An arched drone tail needs a crown that joins its two sloping panels, 60 a year, with a symmetrical wing section of 195 mm chord and 10% thickness. From the middle of the leading edge, the crown runs level for 98 mm to each side, then slopes down at 32° for 100 mm to the panels, each located by a 3 mm dowel 112 mm aft. A 10 mm carbon spar comes up each slope, 45 mm aft, to within 10 mm of the bend; a metal band 1.5 mm thick, 53 mm aft, follows the arch out to 172 mm on each side of the middle, measured level, from 9.5 mm below to 8 mm above the chord plane, and carries the bending when a hand presses on top with 100 N.

The crown must pass the bending from one spar to the band and on to the other spar, so holding these three in glue matters more than the skin. Sintered PA12 forms the bent hollow section with both seats in one piece.

Each spar enters a 10.4 mm bore in a solid sleeve. Beside it, a slot 1.9 mm wide takes the band, with 1.2 mm walls along its length. The slot is open below, so the band slides in from underneath, and it ends under the upper skin, which stays whole against rain and air.

The skin is 0.8 mm, held by stringers along the span. A rib 2.4 mm thick stands in each bend, where the skins change direction and would otherwise fold. Holes of 8 mm through these ribs and the end walls let the powder out. The end walls, 1.5 mm thick, are the glue faces for the panels.

The model, in CadQuery:

```python
"""Tail top, in the aircraft's axes: x to the left, y aft, z up. The middle of its leading edge lies at y = 1570, z = 668."""

import math
import cadquery as cq

SEAT = 0.4
GAP = 0.3  # room past each end of the band
DOWEL_D, DOWEL_L, DOWEL_FIT = 3, 10, 0.2  # dowels clock the shells at their bonded joints
TRAILING_T = 1
SKIN = 0.8
RIB = 1.2
END_RIB = 1.5
TAIL_STRINGERS = ((0.38, 0.53), 4.5), ((0.38, 0.53), 4.5)
BOOM_X, BOOM_Z = 556, 380
TAIL_Y, TAIL_CHORD, TAIL_THICK, TAIL_TOP_HALF, TAIL_TOP_Z = 1570, 195, 0.1, 98, 668
TAIL_ANGLE = math.degrees(math.atan2(TAIL_TOP_Z - BOOM_Z, BOOM_X - TAIL_TOP_HALF))
SLOPE = cq.Location((TAIL_TOP_HALF, TAIL_Y, TAIL_TOP_Z), (0, 1, 0), TAIL_ANGLE)  # x runs down the left panel
RUDDER_X = (100, 478)
TAIL_SPAR_Y, TAIL_SPAR, TAIL_SPAR_X = 45, (10, 8), (10, 524)
BRACE_Y, BRACE_T, BRACE_Z, BRACE_HALF = 53, 1.5, (-9.5, 8), 172  # carries the spars' moment over the top
TAIL_DOWEL, TAIL_HOLE_Y = (112, 0), 20
RUDDER_HINGE = (136, 0)
SERVO_AXIS = (0, -48, -3)
FAR = 2000


def about(middle, width):
    return middle - width / 2, middle + width / 2


def spanwise(d, centre, x0, x1):
    return cq.Solid.makeCylinder(d / 2, x1 - x0, cq.Vector(x0, *centre), cq.Vector(1, 0, 0))


def foil_point(s, x=0, stretch=1.0):
    """On a NACA four-digit section with a blunt trailing edge; s runs from -1 below it, round the nose, to 1 above."""
    u = 1 - math.cos(math.pi * s / 2)
    half = 5 * TAIL_THICK * stretch * TAIL_CHORD * (0.2969 * math.sqrt(u) - 0.126 * u - 0.3516 * u**2 + 0.2843 * u**3 - 0.1036 * u**4) + TRAILING_T / 2 * u
    return cq.Vector(x, TAIL_CHORD * u, math.copysign(half, s))


def tail_foil(x, skin=0.0, stretch=1.0):
    """Such a section across x, or the room inside its skin."""
    points = []
    for s in (k / 14 * (1 - 0.025 * skin**1.5 / SKIN**1.5) for k in range(-14, 15)):
        point = foil_point(s, x, stretch)
        if skin:
            way = (foil_point(s + 1e-4, x, stretch) - foil_point(s - 1e-4, x, stretch)).normalized()
            point = point + cq.Vector(0, way.z, -way.y) * skin
        points.append(point)
    return cq.Wire.assembleEdges([
        cq.Edge.makeSpline(points, parameters=list(range(29))),
        cq.Edge.makeLine(points[-1], points[0]),
    ])


def stringers(x0, x1):
    """Blades along the inside of both skins, from x0 to x1."""
    blades = []
    for side, (shares, depth) in zip((1, -1), TAIL_STRINGERS):
        for u in shares:
            at = foil_point(side * math.acos(1 - u) * 2 / math.pi)
            middle = ((x0 + x1) / 2, at.y, at.z - side * (SKIN + depth) / 2)
            blades.append(cq.Workplane("XY", origin=middle).box(x1 - x0, SKIN, SKIN + depth).val())
    return blades


def brace_band(low, high, half, thick):
    """A band that follows the tail's top and slopes, between two levels from their chord plane; its ends are upright."""
    def edge(level):
        bend = TAIL_TOP_HALF + level * math.tan(math.radians(TAIL_ANGLE / 2))
        end = level - (half - bend) * math.tan(math.radians(TAIL_ANGLE))
        return [(-half, end), (-bend, level), (bend, level), (half, end)]

    return (
        cq.Workplane("XZ", origin=(0, TAIL_Y + BRACE_Y, TAIL_TOP_Z))
        .polyline([*edge(low), *reversed(edge(high))])
        .close()
        .extrude(thick / 2, both=True)
    )


def arch(skin, reach):
    mitre = 1 / math.cos(math.radians(TAIL_ANGLE / 2))

    def corner(side, angle):
        return cq.Location((side * TAIL_TOP_HALF, TAIL_Y, TAIL_TOP_Z), (0, 1, 0), side * angle)

    ends = [tail_foil(side * reach, skin).moved(corner(side, TAIL_ANGLE)) for side in (-1, 1)]
    bends = [tail_foil(0, skin, mitre).moved(corner(side, TAIL_ANGLE / 2)) for side in (-1, 1)]
    return cq.Solid.makeLoft([ends[0], *bends, ends[1]], True)


end = RUDDER_X[0]
bend = cq.Location((TAIL_TOP_HALF, TAIL_Y, TAIL_TOP_Z), (0, 1, 0), TAIL_ANGLE / 2)
servo_y = RUDDER_HINGE[0] + SERVO_AXIS[1]

# what stays solid inside the skin
on_slope = [
    spanwise(TAIL_SPAR[0] + 3.4, (TAIL_SPAR_Y, 0), TAIL_SPAR_X[0] - 1.5, end),
    spanwise(DOWEL_D + 3, TAIL_DOWEL, *about(end, DOWEL_L + 3)),
    *stringers(0, end),
]
rib = cq.Workplane("XY").box(2 * RIB, 2 * FAR, 30).val()
left = [*(s.moved(SLOPE) for s in on_slope), rib.moved(bend)]
flat = [blade.moved(cq.Location((0, TAIL_Y, TAIL_TOP_Z))) for blade in stringers(-TAIL_TOP_HALF, TAIL_TOP_HALF)]
brace_wall = cq.Workplane("XY", origin=(0, TAIL_Y + BRACE_Y, 0)).box(2 * FAR, BRACE_T + SEAT + 2.4, 2 * FAR).val()
room = arch(SKIN, end - END_RIB).cut(brace_wall, *flat, *left, *(s.mirror("YZ") for s in left))

# spar, dowel and cable holes
ways = [spanwise(8, (y, 0), -3, 3).moved(bend) for y in (TAIL_HOLE_Y, servo_y, RUDDER_HINGE[0])]
slope_bores = [
    spanwise(TAIL_SPAR[0] + SEAT, (TAIL_SPAR_Y, 0), *TAIL_SPAR_X),
    spanwise(8, (servo_y, 0), *about(end, 20)),
    spanwise(8, (TAIL_HOLE_Y, 0), *about(end, 20)),
    spanwise(DOWEL_D + DOWEL_FIT, TAIL_DOWEL, *about(end, DOWEL_L + 0.6)),
]
bores = [*ways, *(bore.moved(SLOPE) for bore in slope_bores)]

band = brace_band(-20, BRACE_Z[1], BRACE_HALF + GAP, BRACE_T + SEAT)
top = arch(0, end).cut(room).cut(*bores, *(bore.mirror("YZ") for bore in bores))

result = cq.Workplane(obj=top).cut(band)
```
